- The thumb piece of a power supply's latch: pressed sideways, it bends a steel spring and frees the unit.
- Datum: the paddle's root, x = 0, with the free end toward -x; y up; z = 0 in the mid-plane of the spring's tongue, +z toward the thumb.
- Tongue: steel, 6 wide, 1.0 thick, reaching to x -14.5, with a hole 2.0 long and 3.2 wide centred at x -12.
- Thumb force up to 30 N in -z; about 7 mm of travel.
- At full travel a terminal guard comes within about 1.4 mm of the mid-plane, over the first 2 mm from the root, up to y 4.8.
- Room: 19.6 mm from the root, where the unit's handle ends.
- Pushed on by hand, with no other fixing; 50,000 a year.

Thumb comfort and a push-on fit both point to a moulding, and PC-ABS V0 is tough enough for a snap. The paddle is 18.6 long, 18 high and 3.8 thick, with rounded edges. Shallow dimples give grip, and a raised stop at the root keeps the thumb from sliding toward the panel.

The tongue enters a slot 6.3 x 1.1 mm, so the steel carries the thumb's load and the plastic only spreads it. A small arm in the back holds a nub 0.55 mm high, which drops into the tongue's hole. The arm is 1.2 mm thick and about 7.3 mm long to the nub, so snapping strains it by 1.5 x 1.2 x 0.55 / 7.3² = 1.9%.

At the root, the back is cut away to 0.55 mm from the mid-plane, over 2.8 mm of length. At full thickness it would reach 1.9 mm and hit the guard. Near the free end the back is cored, which leaves a face about 1.3 mm thick.

The part in CadQuery (millimetres):

```python
"""Paddle."""

import cadquery as cq

DRAFT = 0.6
LATCH_SHEET = 1.0
TONGUE_WIDTH = 6
NUB_X = (-12.8, -11.2)
NUB_WIDTH = 2.6
NUB = 0.55
PADDLE_LENGTH = 18.6
PADDLE_HEIGHT = 18
PADDLE_THICK = 3.8
PLAY = 0.1


def span(middle, size):
    return middle - size / 2, middle + size / 2


def block(x, y, z):
    """A box between limits."""
    return cq.Workplane("XY", origin=(x[0], y[0], z[0])).box(
        x[1] - x[0], y[1] - y[0], z[1] - z[0], centered=False
    )


def drafted(x, y, z, corner):
    """A box that narrows by the draft from z[0] to z[1]."""
    foot = cq.Sketch().rect(x[1] - x[0], y[1] - y[0]).vertices().fillet(corner)
    plane = cq.Plane(
        origin=(sum(x) / 2, sum(y) / 2, z[0]), xDir=(1, 0, 0), normal=(0, 0, z[1] - z[0])
    )
    return cq.Workplane(plane).placeSketch(foot).extrude(abs(z[1] - z[0]), taper=DRAFT)


h, slot = PADDLE_THICK / 2, (LATCH_SHEET + PLAY) / 2
length, height = span(0, 2 * PADDLE_LENGTH), span(0, PADDLE_HEIGHT)
paddle = (
    drafted(length, height, (0, -h), 1.8)
    .union(drafted(length, height, (0, h), 1.8))
    .faces("<Z or >Z")
    .edges()
    .fillet(1.1)
    .cut(block((0, 2 * PADDLE_LENGTH), (-PADDLE_HEIGHT, PADDLE_HEIGHT), (-2 * h, 2 * h)))
)

# thumb stop: a lens that sweeps up from the face
thumb_stop = (
    cq.Workplane("YZ")
    .moveTo(-7.8, h - 0.2)
    .threePointArc((0, h + 2.2), (7.8, h - 0.2))
    .close()
    .extrude(-3.2)
    .cut(
        cq.Workplane("XZ", origin=(-3.4, 0, h + 2.4))
        .circle(2.4)
        .extrude(PADDLE_HEIGHT / 2, both=True)
    )
)
dimples = (
    cq.Workplane("XY", origin=(-9.6, 0, h - 0.4))
    .rarray(1.6, 2, 9, 7)
    .circle(0.5)
    .extrude(0.8)
)
paddle = (
    paddle.union(thumb_stop)
    .cut(dimples)
    .union(drafted((-5, -2.8), span(0, 5.2), (-h, -h - 1.1), 0.8))
)

# the back is cored, and cut away where it would meet the terminal guard; an arm in it snaps into the tongue
arm = (
    cq.Workplane("XZ")
    .polyline(
        [
            (-5, -slot - 1.2),
            (-5, -slot),
            (NUB_X[1], -slot),
            (NUB_X[0] + 0.5, NUB - slot),
            (NUB_X[0], NUB - slot),
            (NUB_X[0], -slot - 1.2),
        ]
    )
    .close()
    .extrude(NUB_WIDTH / 2, both=True)
)
paddle = (
    paddle.cut(
        drafted((2 - PADDLE_LENGTH, NUB_X[0] + PLAY), span(0, PADDLE_HEIGHT - 4), (-h, slot), 1)
    )
    .cut(block((-2.8, 0), (-PADDLE_HEIGHT, 5.4), (-h, -slot)))
    .cut(block((NUB_X[0], 0), span(0, TONGUE_WIDTH + 3 * PLAY), (-slot, slot)))
    .cut(block((NUB_X[0], -5), span(0, NUB_WIDTH + 2), (-h, -slot)))
    .union(arm)
)

result = paddle
```
